An owner should see from across the garden whether the mower is well, by a lamp that shines up through its keypad panel. The panel is 2.5 mm thick polycarbonate with a window of 8 × 18 mm, corner radius 2 mm; taking the window's centre on the panel's top face as datum, the lamp's board lies 8.5 mm below. Nothing stands above, but the dome of the mower's LiDAR, 120 mm ahead, looks out over the window from about 16 to 44 mm above the datum, and its view must stay free. The piece that fills this window sees sun, rain, hosing and the odd knock from a hand, and 20,000 are needed a year.

To be seen from the side as well as from above, the beacon must stand proud of the panel. It is a faceted block of tinted polycarbonate, 14 × 26 mm and 4.5 mm high, whose sloping sides send light outward. Its top stays some 11 mm below the foot of the LiDAR's dome, which so looks out over it. Polycarbonate takes knocks and bonds well to a panel of the same plastic.

A foot fits the window with up to 0.15 mm a side and ends flush with the panel's underside. Round it the block overlaps the panel by at least 1.9 mm, which gives the adhesive a closed ring against water.

The foot is hollow, with a pocket of about 4.8 × 14.8 mm that reaches 2 mm above the panel's face. It lets the light in and leaves 2.5 mm of plastic on top, so the middle has no thick core that would sink. The rim round the pocket stays solid, up to 4.3 mm thick at the ends, and can sink: the gate must feed into one end of it, and the pressure be held until the rim has set. A plain two-plate mould makes it.

The model, in build123d:

```python
"""Beacon."""

import math
from build123d import *

def both(half):
    """A list of (x, y, ...) on the right side, and the same on the left: a closed outline, or places in pairs."""
    return [*half, *((p[0], -p[1], *p[2:]) for p in reversed(half) if p[1])]


def oblong(x0, x1, y0, y1, r=0):
    return [(x0, y0, r), (x1, y0, r), (x1, y1, r), (x0, y1, r)]


def outline(corners, z=0, inset=0):
    """A closed wire at height z through corners (x, y, radius), drawn in by inset: one size, or one for the side after each corner."""
    points = [Vector(c[0], c[1], z) for c in corners]
    insets = inset if isinstance(inset, list) else [inset] * len(points)
    way = math.copysign(1, sum(a.cross(b).Z for a, b in zip(points, points[1:] + points[:1])))
    bends = []
    for k, (p, corner) in enumerate(zip(points, corners)):
        u, v = (p - points[k - 1]).normalized(), (points[(k + 1) % len(points)] - p).normalized()
        p, turn = p + (v * insets[k - 1] - u * insets[k]) * (way / u.cross(v).Z), math.atan2(u.cross(v).Z, u.dot(v))
        r = max(corner[2] - min(insets[k - 1], insets[k]) * math.copysign(1, turn * way), 0.3) if len(corner) > 2 and corner[2] else 0
        leg = r * math.tan(abs(turn) / 2)
        bends.append((p - u * leg, p + (v - u).normalized() * (r / math.cos(turn / 2) - r), p + v * leg) if r else (p,))
    edges = []
    for bend, following in zip(bends, bends[1:] + bends[:1]):
        edges += [Edge.make_three_point_arc(*bend)] if len(bend) > 1 else []
        edges.append(Edge.make_line(bend[-1], following[0]))
    return Wire(edges)


def stack(corners, *levels):
    """A solid through the outline at each level (z, inset)."""
    return Solid.make_loft([outline(corners, *level) for level in levels], ruled=True)


def cut(solids):
    """Takes solids out of the piece that is being built."""
    add(solids, mode=Mode.SUBTRACT, clean=False)


def join(solids):
    """Adds solids to the piece that is being built."""
    add(solids, clean=False)


gem = both([(-7, 7), (-2.5, 13), (2.5, 13), (7, 7)])
with BuildPart() as beacon:
    join(stack(gem, (0, 0), (1.5, 0.05), (4.5, 2.8)))
    join(stack(oblong(-4, 4, -9, 9, 2), (0.5, 0.05), (-2.5, 0.15)))
    cut(stack(oblong(-2.4, 2.4, -7.4, 7.4, 1), (-3, 0), (2, 0.2)))

result = beacon.part
```
